Keeps an adjusting needle from being screwed out of an air cylinder under pressure.
- Depths count from the cover's outer face. The hole is tapped M10x0.75 to 4.85, runs on at 9.25 mm diameter, and ends on a shoulder at 6, where an 8 mm bore starts with a lead-in 8.6 mm wide.
- The needle has a 6.6 mm neck that turns and slides through this part, and a 7.9 mm collar that must be stopped at depth 6.
- It goes in from outside after the needle and may not stand out of the face.
- Air at 10 bar pushes with 50 N. A fitter forcing the needle with a key could push with about 3 kN.
- The cover is cast aluminium. Yearly need: 24,000.

It is a ring nut that screws down onto the shoulder, so its inner end always lies at depth 6. The 6.8 mm bore lets the neck turn freely and catches the collar. A needle forced outward also drags the nut the way it unscrews, so the nut goes in with strong thread locker on its thread and is tightened to 1 Nm.

The thread stops at 3.7 mm. Beyond it a plain 9 mm nose passes the tap's run-out and reaches the shoulder. The full thread is about 2.6 mm long, and at its 9.5 mm pitch diameter half of that length is metal: 3,000 / (π × 9.5 × 2.6 / 2) gives some 77 MPa of average shear. The cover's die-cast A380 shears at about 185 MPa, so the thread holds.

The outer end lies 0.3 mm under the face, with a slot 1.5 mm wide and 0.8 mm deep across it for a forked driver, which straddles the needle. Free-cutting steel is turned and threaded from bar in one chucking, then slotted and blackened.

CAD program (FreeCAD, mm):

```python
"""Retainer."""

import FreeCAD as App
import Part
from FreeCAD import Vector

FINE_BREAK = 0.3
RETAINER_M = 10
RETAINER_BORE = 6.8
RETAINER_SUNK = 0.3
SLOT_W = 1.5
SLOT_L = 0.8
RETAINER_NOSE_D = 9
RETAINER_THREAD_END = 3.7
RETAINER_SEAT = 6

c = (RETAINER_M - RETAINER_NOSE_D) / 2
thread_bottom = c - RETAINER_THREAD_END
thread_top = -RETAINER_SUNK - FINE_BREAK

nose = Part.makeCylinder(RETAINER_NOSE_D / 2, RETAINER_SEAT - RETAINER_THREAD_END,
                         Vector(0, 0, -RETAINER_SEAT))
lead = Part.makeCone(RETAINER_NOSE_D / 2, RETAINER_M / 2, c,
                     Vector(0, 0, -RETAINER_THREAD_END))
thread = Part.makeCylinder(RETAINER_M / 2, thread_top - thread_bottom,
                           Vector(0, 0, thread_bottom))
top_break = Part.makeCone(RETAINER_M / 2, RETAINER_M / 2 - FINE_BREAK, FINE_BREAK,
                          Vector(0, 0, thread_top))
retainer = nose.multiFuse([lead, thread, top_break]).removeSplitter()

bore = Part.makeCylinder(RETAINER_BORE / 2, RETAINER_SEAT + 2,
                         Vector(0, 0, -RETAINER_SEAT - 1))
retainer = retainer.cut(bore)

# for a forked driver
slot = Part.makeBox(2 * RETAINER_M, SLOT_W, SLOT_L + 1,
                    Vector(-RETAINER_M, -SLOT_W / 2, -RETAINER_SUNK - SLOT_L))
retainer = retainer.cut(slot)

result = retainer
Part.show(result)
```
